The drone's battery needs something soft to lie on in its metal tray. The pack has a hard case, 155 x 195 mm underneath, and weighs 4.2 kg. Two straps pull it down.

Datum is the middle of the tray's floor, with x across and y along. The floor is 150 mm wide, and its end lips are 201 mm apart, each with a 3 mm strip on its inner face. Four button-head screws stand on the floor at (±63, ±82), with heads 5.7 mm across and 1.65 mm high. The case mustn't touch them. In the middle the tray has a 96 x 140 mm opening, which should stay open.

Hard manoeuvres double the pack's weight. Packs are changed several times a day, so the pad must stay put. It is dry under a canopy, up to 40 °C. We make 300 drones a year, with one pad each.

What settles the thickness is the screw heads. They stand 1.65 mm high, so a 3 mm pad leaves 1.35 mm for the foam to give before the case touches one.

I die cut it from foam sheet in one stroke: outline, opening and holes together. The outline is 150 x 189 mm with 4 mm corners. That covers the floor's width and stays 3 mm clear of the strips at each end. The opening repeats the tray's 96 x 140 mm. Four 8 mm holes clear the screw heads by more than 1 mm all round, so the pad lies flat on the tray, where it is glued to survive battery changes.

About 14,800 mm² of foam remains. Twice the pack's weight, 82 N, presses on it with under 6 kPa, before the pull of the straps. If each strap is drawn to 100 N, their four sides add 400 N, which makes 482 N and 33 kPa in all. The 1.35 mm of give is 45% of the pad. Soft cushion foam squeezes that far at little more than 5 kPa, and would let the case down on the screw heads. So the sheet must be a firm closed-cell foam, such as EPDM, that takes at least 35 kPa to squeeze by 25%. It then gives less than 0.75 mm, and the case stays clear.

CAD program (FreeCAD, mm):

```python
"""Battery pad."""

import FreeCAD as App
import Part
from FreeCAD import Vector

EDGE_R = 4
WINDOW_R = 10
BATTERY = (155, 195, 66)
BATTERY_PAD_T = 3
TRAY_W = 150
TRAY_SCREWS = [(x, y) for x in (-63, 63) for y in (-82, 82)]


def rounded_rectangle(size, r):
    """A face in XY, centred on the origin, with its corners rounded."""
    x, y = size[0] / 2, size[1] / 2
    up = Vector(0, 0, 1)
    return Part.Face(Part.Wire([
        Part.makeCircle(r, Vector(x - r, y - r, 0), up, 0, 90),
        Part.makeLine(Vector(x - r, y, 0), Vector(-x + r, y, 0)),
        Part.makeCircle(r, Vector(-x + r, y - r, 0), up, 90, 180),
        Part.makeLine(Vector(-x, y - r, 0), Vector(-x, -y + r, 0)),
        Part.makeCircle(r, Vector(-x + r, -y + r, 0), up, 180, 270),
        Part.makeLine(Vector(-x + r, -y, 0), Vector(x - r, -y, 0)),
        Part.makeCircle(r, Vector(x - r, -y + r, 0), up, 270, 360),
        Part.makeLine(Vector(x, -y + r, 0), Vector(x, y - r, 0)),
    ]))


def drilled_plate(outline, holes, windows, thickness):
    """A flat piece: holes as (places, diameter), windows as (place, size)."""
    plate = outline.extrude(Vector(0, 0, thickness))
    for places, d in holes:
        for x, y in places:
            plate = plate.cut(Part.makeCylinder(d / 2, thickness, Vector(x, y, 0)))
    for (x, y), size in windows:
        window = rounded_rectangle(size, min(WINDOW_R, min(size) / 4))
        window.translate(Vector(x, y, 0))
        plate = plate.cut(window.extrude(Vector(0, 0, thickness)))
    return plate


TRAY_WINDOW = ((0, 0), (96, 140))
PAD, PAD_HOLE = (TRAY_W, BATTERY[1] - 6), 8

outline = rounded_rectangle(PAD, EDGE_R)

result = drilled_plate(outline, [(TRAY_SCREWS, PAD_HOLE)], [TRAY_WINDOW], BATTERY_PAD_T)
Part.show(result)
```
